Please design the block that carries the motor at the end of a low belt stage; 400 a year. Origin at bench level, in the middle of the face against the rail, x pointing away.

A NEMA 17 stepper stands on top with its shaft down, on an axis at x 30.5. It has a 22 x 2 mm pilot and four M3 threads, 4.5 mm deep, on a 31 mm square. It gives 0.59 Nm; its bolts are M3 x 10. The pulley below has 24 mm flanges, and a 13 mm hub that ends at z 21.5. The hub's set screw, at z 19, must be reached by a key from the far end. A 5 mm plate under the block carries the pulley's bearing and has M4 threads at x 13.5 and 46.5, y ±31.

The belt runs on edge from z 6.5 to 15.5, outer faces at y ±11.5. The rail has M4 threads at y ±16.4, z 3.6 and 2 mm dowels at y ±9, z 2.3, which stand out 3 mm. Two bumpers, 9 x 3 x 3 mm, sit at y ±22.5, z 15.9, and stand 1 mm out of the block. A cover closes the far end with two M3 screws, at y -32.5, z 16 and y 32.5, z 4.5. Load face limit: 30 mm.

Motor, pulley, rail and belt must line up in one piece, so I mill it from 6061-T6 bar and anodise it. It is 57.7 long, 73 wide and 24 mm high, hollowed from below and open at the far end.

The cavity is 17.5 mm high. The motor stands on the 6.5 mm roof, centred by a 22.05 mm bore that the hub also passes through. The bolts' heads are sunk 0.5 mm into the roof from below. That leaves a grip of 6 mm, and an M3 x 10 goes 4 mm into the motor's 4.5 mm thread.

The set screw at z 19 lies above the cavity's roof. A channel 18 mm wide is therefore cut up to z 21.5 and out to the far end, for the key. The bottom plate lies in a 5 mm recess. Its screws come from above, at y ±31, where the motor doesn't cover their heads. The wall at the rail is 6 mm thick, with a window for the belt and 2 mm pockets for the bumpers.

The model, in CadQuery:

```python
"""Low drive block."""

import cadquery as cq

PITCH = {3: 0.5, 4: 0.7, 5: 0.8, 6: 1.0}
TAP_DRILL = {3: 2.5, 4: 3.3, 5: 4.2, 6: 5.0}
CLEAR = {3: 3.4, 4: 4.5, 6: 6.6}
HEAD_ROOM = 6  # for an M3 cap screw's head
DRILL_POINT = 0.3  # height of a drill's point over its diameter
LEAD_IN = 0.4
DOWEL_D = 2
DOWEL_OUT = 3
DOWELS = [(-9, 2.3), (9, 2.3)]
CHANNEL_W = 30.8
SHOULDER_Z = 8.6
LOW_TROUGH_W = 25.2
LOW_RAIL_SCREWS = [(-16.4, 3.6), (16.4, 3.6)]
COVER_T = 2.5
WALL_T = 6
SEAM = 0.5
COVER_THREAD = 4.5
BUMPER_L, BUMPER_W, BUMPER_T, BUMPER_OUT, BUMPER_Y, BUMPER_Z = 9, 3, 3, 1, 22.5, 15.9
WINDOW_R = 2.5
LOW_W, LOW_H = 73, 24
LOW_DRIVE_L = 60.2 - COVER_T
LOW_DRIVE_X = 30.5
LOW_COVER_SCREWS = [(-32.5, 16), (32.5, 4.5)]
LOW_WINDOW_Z = 5.5
LOW_CAVITY_W, LOW_CAVITY_Z, LOW_CAVITY_R, LOW_ROOF_T = 52, 17.5, 4.5, 2.5
HUB_WAY_W = 18
PLATE_T, PLATE_W, PLATE_R, POST_L = 5, 70, 3.5, 6.2  # bottom plates
POST_R = 2
PLATE_SCREW_Y = 31
DRIVE_SCREWS_X = (13.5, 46.5)
PLATE_CBORE_D, PLATE_CBORE_DEPTH = 8, 3.5
MOTOR_HOLES = 31
PILOT_D = 22
MOTOR_GRIP = 6


def drilled(workplane, d, depth):
    """Pointed holes along the workplane's normal, one at each of its points."""
    drill = (
        cq.Workplane("XZ")
        .polyline([(0, 0), (d / 2, 0), (d / 2, depth), (0, depth + DRILL_POINT * d)])
        .close()
        .revolve(360, (0, 0), (0, 1))
        .val()
    )
    return workplane.eachpoint(lambda loc: drill.moved(loc), useLocalCoordinates=True)


def drill_depth(size, thread):
    return thread + 1.6 * PITCH[size]


def mirrored(half):
    """A closed outline from its half at positive first coordinates."""
    return half + [(-u, v) for u, v in reversed(half)]


BLOCK_DOWEL_DEPTH = DOWEL_OUT + 1


def across(half):
    """A closed outline from its half at positive y."""
    return half + [(x, -y) for x, y in reversed(half)]


LOW_WINDOW = mirrored([(LOW_TROUGH_W / 2 + 1, LOW_WINDOW_Z), (CHANNEL_W / 2, SHOULDER_Z + 1), (CHANNEL_W / 2, LOW_CAVITY_Z)])


def plate_recess(length):
    """The recess for a low block's bottom plate; two posts stay beside it, and the one at positive y takes the cover's lower screw."""
    post_x = length - POST_L
    return (
        cq.Workplane("XY")
        .polyline(across([(WALL_T, PLATE_W / 2), (post_x, PLATE_W / 2), (post_x, LOW_CAVITY_W / 2), (length, LOW_CAVITY_W / 2)]))
        .close()
        .extrude(PLATE_T)
        .edges("|Z and (>Y or <Y)")
        .fillet(PLATE_R)
        .edges(cq.selectors.BoxSelector((post_x - 0.5, -LOW_CAVITY_W / 2 - 0.5, 0), (post_x + 0.5, LOW_CAVITY_W / 2 + 0.5, PLATE_T)))
        .edges("|Z")
        .fillet(POST_R)
    )


def low_cavity(length, width, height):
    return (
        cq.Workplane("XY")
        .box(length - WALL_T, width, height, centered=(False, True, False))
        .translate((WALL_T, 0, 0))
        .edges("|Z and <X")
        .fillet(LOW_CAVITY_R)
    )


def plate_screws(xs):
    return [(x, side * PLATE_SCREW_Y) for x in xs for side in (-1, 1)]


PILOT_BORE = PILOT_D + 0.05

# The body, hollowed from below, with its window
window = cq.Workplane("YZ").polyline(LOW_WINDOW).close().extrude(WALL_T).edges("|X").fillet(WINDOW_R)
block = (
    cq.Workplane("XY")
    .box(LOW_DRIVE_L, LOW_W, LOW_H, centered=(False, True, False))
    .faces(">X")
    .edges()
    .chamfer(SEAM)
    .cut(plate_recess(LOW_DRIVE_L))
    .cut(low_cavity(LOW_DRIVE_L, LOW_CAVITY_W, LOW_CAVITY_Z))
    .cut(window)
)

# Screw holes, dowel holes and bumper pockets in the face that meets the rail
block = (
    block.cut(cq.Workplane("YZ").pushPoints(LOW_RAIL_SCREWS).circle(CLEAR[4] / 2).extrude(WALL_T))
    .cut(drilled(cq.Workplane("YZ").pushPoints(DOWELS), DOWEL_D, BLOCK_DOWEL_DEPTH))
    .cut(
        cq.Workplane("YZ")
        .pushPoints([(-BUMPER_Y, BUMPER_Z), (BUMPER_Y, BUMPER_Z)])
        .slot2D(BUMPER_L, BUMPER_W)
        .extrude(BUMPER_T - BUMPER_OUT)
    )
)

# Screw holes for the bottom plate
block = (
    block.faces(">Z")
    .workplane(origin=(0, 0, LOW_H))
    .pushPoints(plate_screws(DRIVE_SCREWS_X))
    .cboreHole(CLEAR[4], PLATE_CBORE_D, PLATE_CBORE_DEPTH)
)

# Tapped holes for the cover
cover_screws = cq.Workplane("ZY", origin=(LOW_DRIVE_L, 0, 0)).pushPoints([(z, y) for y, z in LOW_COVER_SCREWS])
block = block.cut(cover_screws.circle(3 / 2).extrude(COVER_THREAD)).cut(
    drilled(cover_screws, TAP_DRILL[3], drill_depth(3, COVER_THREAD))
)

# A key reaches the pulley's set screw along this channel
block = block.cut(low_cavity(LOW_DRIVE_L, HUB_WAY_W, LOW_H - LOW_ROOF_T))

# NEMA 17 face; the motor is bolted on from below
block = (
    block.faces(">Z")
    .workplane(origin=(LOW_DRIVE_X, 0, LOW_H))
    .hole(PILOT_BORE)
    .faces(">Z")
    .edges("%CIRCLE")
    .edges(cq.selectors.RadiusNthSelector(-1))
    .chamfer(LEAD_IN)
)

# A clearance hole up from the seat of each bolt's head, and the room for that head
bolt_seats = cq.Workplane("XY", origin=(LOW_DRIVE_X, 0, LOW_H - MOTOR_GRIP)).rarray(MOTOR_HOLES, MOTOR_HOLES, 2, 2)
block = block.cut(bolt_seats.circle(CLEAR[3] / 2).extrude(MOTOR_GRIP)).cut(
    bolt_seats.circle(HEAD_ROOM / 2).extrude(-MOTOR_GRIP)
)

result = block
```
